A robot's vacuum gripper, printed in nylon, is held to a steel tool flange by four M5 screws on a 31.5 mm circle, tightened to 3 N m from below. The nylon under the screw heads is 10 mm thick and would creep, so each screw needs something that takes the clamping force past it and still carries the gripper; the holes in the nylon can be bored to suit, and the well that lets the heads in is 46 mm across, centred on the circle. Gripper and pack weigh 2 kg, with their centre of mass about 90 mm below the flange, and are thrown about at up to 4 g. Sideways that is a tipping moment of 2 x 4 x 9.81 x 0.09 = 7 N m, which over the edge of the flange, 40 across, puts up to 120 N on one screw. The gripper is washed, and 240 of these parts are used a year.

At 3 N m a screw pulls with 3,000 / (0.2 x 5) = 3 kN. Straight on the nylon that would be about 90 MPa under the head, more than it stands. A steel sleeve through the nylon clamps metal to metal instead.

The sleeve is turned from 303, 8 outside and 5.2 inside, and bonded into its hole. Its body is 10.3 long, 0.3 more than the nylon is thick, with a rim 12 across and 2 thick below. The gripper hangs on that rim at only 120 N / 62 mm² = 1.9 MPa.

The rim clears the well's wall by 1.25. A lead-in of 0.5 at the upper end helps the sleeve into the hole. It leaves 17 mm² of steel there, which the screw loads to 175 MPa, so the 3 N m must be kept to.

The extra 0.3 is for the print. Nylon printed 10 thick can come out 0.3 thicker; the rim of a sleeve with a body of only 10 then bears on it before the steel meets the flange, and the nylon takes the clamping force after all. The body is therefore turned to 10.3 +0.1/0, never shorter. The sleeve is bonded in with its upper end flush with the nylon, and the adhesive fills any gap over the rim.

CAD program (CadQuery, mm):

```python
"""Head sleeve, drawn upside down: its upper end, which meets the tool flange, lies in z = 0. Bonded into the gripper. The screw clamps it to the tool flange, steel on steel, and the nylon hangs on its rim."""

import cadquery as cq

LEAD_IN = 0.5
HEAD_FLANGE = 10

SLEEVE_D = 8
SLEEVE_BORE = 5.2
SLEEVE_RIM = (12, 2)
SLEEVE_L = HEAD_FLANGE + 0.3  # +0.1/0; the nylon can be printed so much thicker, and adhesive fills any gap over the rim

r, (rim, t) = SLEEVE_D / 2, SLEEVE_RIM

result = (
    cq.Workplane("XZ")
    .polyline([
        (SLEEVE_BORE / 2, 0),
        (r - LEAD_IN, 0),
        (r, LEAD_IN),
        (r, SLEEVE_L),
        (rim / 2, SLEEVE_L),
        (rim / 2, SLEEVE_L + t),
        (SLEEVE_BORE / 2, SLEEVE_L + t),
    ])
    .close()
    .revolve(360, (0, 0, 0), (0, 1, 0))
)
```
